A two-pole breaker has one handle in each pole, so we need 600,000 a year. The handle moves a contact arm that is live at 120 V to earth and close to the arc; the hand must stay insulated. Indoors, 40 °C. Datum: the handle's axis, in mm, x back into the case, y towards the line end.

- Case: Ø3.2 bearings from 6.6 to 10.1 each side of the middle; round room R7.8, 13.2 wide; window 8.5 in front, ±6.6 high, stopping the lever at 19° each way.
- Arm: two heads Ø2.8, 1.5 thick, 3.9 off the middle, pivoting 12.5 from the axis. A Ø7 spring between them pulls them forward with up to 27 N.
- Cradle: pivot (26.5, 10.7). With the lever 5° towards ON, its tab's underside is at (14.4, 5.1). Moving to OFF lifts it 22.5° to its latch and about 3° past it.
- Tie: flanges 6.9 apart, 11.3 to 16 out; spring pin Ø3, 13.5 out. The hand's 60 N gives 30 N a handle.

The hand works a live arm through this part, so it is bakelite, which insulates and does not melt near the arc. It is compression moulded, parted in the middle, with a slide forming the gap between two legs. That gap is 7.4 mm at its floor and widens towards the open end: the slide can withdraw and the 7 mm spring has room.

The hub's 7.5 mm radius leaves 0.3 mm in its room and covers the back of the window at every angle. The lever is up to 6.8 mm thick and fits the tie's 6.9 mm.

Each leg ends in an open seat, about 3.0 mm across for the 2.8 mm head. Its mouth is just wider than the head, so the arm slides in and the spring keeps it there; no pivot pin is needed.

A lobe of 1.2 mm radius, 15.4 mm from the axis, lifts the cradle's tab. From tripped to OFF it rises 15.4 × (sin 39° − sin 15°) = 5.7 mm.

The model, in build123d:

```python
"""Handle."""

from math import cos, radians, sin
from build123d import *

def turned(point, angle, about=(0, 0)):
    """A point given from a pivot, after turning about that pivot."""
    c, s = cos(radians(angle)), sin(radians(angle))
    return (about[0] + c * point[0] - s * point[1], about[1] + s * point[0] + c * point[1])


DRAFT = 0.6
JOURNAL = 10.1  # depth of the handle's bearings
HUB_R = 7.5
TRUNNION_R = 1.5
LEVER_L, LEVER_W, LEVER_T, PIN_OUT = 17.8, 12.7, 6.8, 13.5
LEG_L, LEG_ANGLE, LEG_R = 12.5, 3, 3.2
LEG_GAP = [(2, -3.7), (40, -4.1), (40, 4.1), (2, 3.7)]  # between the two legs, for cradle and spring
LOBE_AT, LOBE_R = turned((15.4, 0), 20), 1.2  # lifts the cradle on reset
PIN_D = 3
BALL_R = 1.4
ARM_NECK = 0.65
SEAT_MOUTH = (-79, 45)  # on the handle: it clears the neck's flared underside at OFF, and its top on contacts that are worn right down


def outline(corners):
    """A face from corners (x, y), or (x, y, radius) where they are rounded."""
    with BuildSketch() as sketch:
        Polygon(*[c[:2] for c in corners], align=None)
        for x, y, radius in [c for c in corners if len(c) == 3]:
            fillet(sketch.vertices().sort_by_distance((x, y, 0))[0], radius)
    return sketch.face()


def disc(centre, radius):
    return Face(Wire.make_circle(radius)).translate(centre)


def drafted(face, z0, z1, beyond=0):
    """A prism from z0 that narrows towards z1 by the moulds' draft; it may run on beyond z0."""
    way = 1 if z1 > z0 else -1
    prism = Solid.extrude(face, (0, 0, z1 - z0 + way * beyond)).translate((0, 0, z0 - way * beyond))
    return prism.draft(prism.faces().filter_by(Plane.XY, reverse=True), Plane((0, 0, z0), z_dir=(0, 0, way)), DRAFT)


def peg(centre, radius, z0, z1):
    """A drafted pin with a lead-in at z1."""
    pin = drafted(disc(centre, radius), z0, z1)
    return pin.chamfer(0.4, None, pin.faces().sort_by(Axis.Z)[-1 if z1 > z0 else 0].edges())


pivot = turned((LEG_L, 0), LEG_ANGLE)
with BuildSketch() as side:
    Circle(HUB_R)
    add(outline([(0, LEVER_T / 2), (-11, LEVER_T / 2), (-LEVER_L, 3, 0.7), (-LEVER_L, -3, 0.7), (-11, -LEVER_T / 2), (0, -LEVER_T / 2)]))
with BuildSketch() as leg:  # its seat is open as far as the arm's neck sweeps
    with Locations(pivot):
        Circle(LEG_R)
    with Locations(LOBE_AT):
        Circle(LOBE_R)
    Polygon((0, -LEG_R), turned((0, -LEG_R), LEG_ANGLE, pivot), turned((LOBE_R, 0), -45, LOBE_AT), turned((LOBE_R, 0), 120, LOBE_AT), (3, 0), align=None)
    with Locations(pivot):
        Circle(BALL_R + 0.05, mode=Mode.SUBTRACT)
    neck, (low, high) = ARM_NECK + 0.08, SEAT_MOUTH
    add(outline([turned(p, a, pivot) for p, a in (((0, 0), low), ((8, 0), low), ((8, 0), 0), ((8, neck), high), ((0, neck), high))]), mode=Mode.SUBTRACT)
with BuildPart() as handle:
    for way in (1, -1):
        add(drafted(leg.face(), 0, way * LEVER_W / 2))
        add(drafted(side.face(), 0, way * LEVER_W / 2))
        add(peg((0, 0), TRUNNION_R, way * LEVER_W / 2, way * (JOURNAL - 0.25)))
    with BuildSketch(Plane.XZ):
        add(outline(LEG_GAP))
    extrude(amount=HUB_R + 1, both=True, mode=Mode.SUBTRACT)
    for way in (1, -1):  # with its draft the hole spans 3 H12, as ISO 13337 asks
        add(drafted(disc((-PIN_OUT, 0), PIN_D / 2 + 0.06), way * LEVER_W / 2, 0), mode=Mode.SUBTRACT)

result = handle.part
```
